A box with an air valve rides on a robot's elbow, ahead of the only place where it can be fixed. This part carries it.

- The elbow has a flat pad on top, 64 mm long and 72 wide, with four M6 threads, 38 mm apart lengthwise and 44 across. The middle of these threads is the datum.
- The box's floor is level, 148 × 106 mm, with its centre 112 mm in front of the datum. It has four M5 threads from below, 84 mm apart lengthwise and 76 across.
- An 8 mm air outlet in the floor, 52 mm ahead of the box's centre and 14 mm to the left, must stay open.
- Below, the forearm's flange, 150 mm across, turns about an axis 100 mm under the pad.
- The box weighs 3 kg; reckon with three times its weight.
- Water mist. Quantity: 400 a year.

Pad and box floor are both level, so a flat plate joins them without a bend. It is laser-cut from 5052-H32, which stands the mist bare, and tumbled to take off the edges.

The plate is 238 × 104 × 6 mm and reaches from just behind the pad to beyond the box. The load is 3 × 3 × 9.81 = 88 N at the box's centre, 93 mm ahead of the front pair of M6 screws. There the countersinks leave about 77 mm of width, and the stress is 8,200 / 462 = 18 MPa. The box dips by about 0.2 mm.

The thickness also takes the countersinks of the M6 screws, which are 3.4 mm deep. The box is held from below by four M5 screws. Their heads hang 5 mm under the plate, and the forearm's flange passes 25 mm under it, so 20 mm remain. An 8 mm hole continues the box's air outlet.

The model, in CadQuery:

```python
"""Box bracket. x points forward, y to the left and z up; the datum, the middle of the pad's four M6 threads, lies at (117, 0, 200), on the plate's underside."""

import cadquery as cq

CLEARANCE = {5: 5.5, 6: 6.6}


def grid(us, vs):
    return [(u, v) for u in us for v in vs]


TOP_PAD_Z = 200
THICKNESS = 6
BOX_BRACKET_SCREWS = grid((98, 136), (-22, 22))
BOX_X = 229
BOX_BRACKET = (82, 320, -52, 52)
CORNER_RADIUS = 6
BRACKET_VENT = (BOX_X + 52, 14)  # lets the valve's exhaust out through floor and bracket
BOX_SCREWS = grid((BOX_X - 42, BOX_X + 42), (-38, 38))

x0, x1, y0, y1 = BOX_BRACKET

plate = (
    cq.Workplane("XY", origin=(0, 0, TOP_PAD_Z))
    .moveTo((x0 + x1) / 2, (y0 + y1) / 2)
    .rect(x1 - x0, y1 - y0)
    .extrude(THICKNESS)
    .edges("|Z")
    .fillet(CORNER_RADIUS)
)

result = (
    plate.faces(">Z")
    .workplane(origin=(0, 0, TOP_PAD_Z + THICKNESS))
    # screw holes
    .pushPoints(BOX_BRACKET_SCREWS)
    .cskHole(CLEARANCE[6], 2.24 * 6, 90)
    .pushPoints(BOX_SCREWS)
    .hole(CLEARANCE[5])
    # vent
    .pushPoints([BRACKET_VENT])
    .hole(8)
)
```
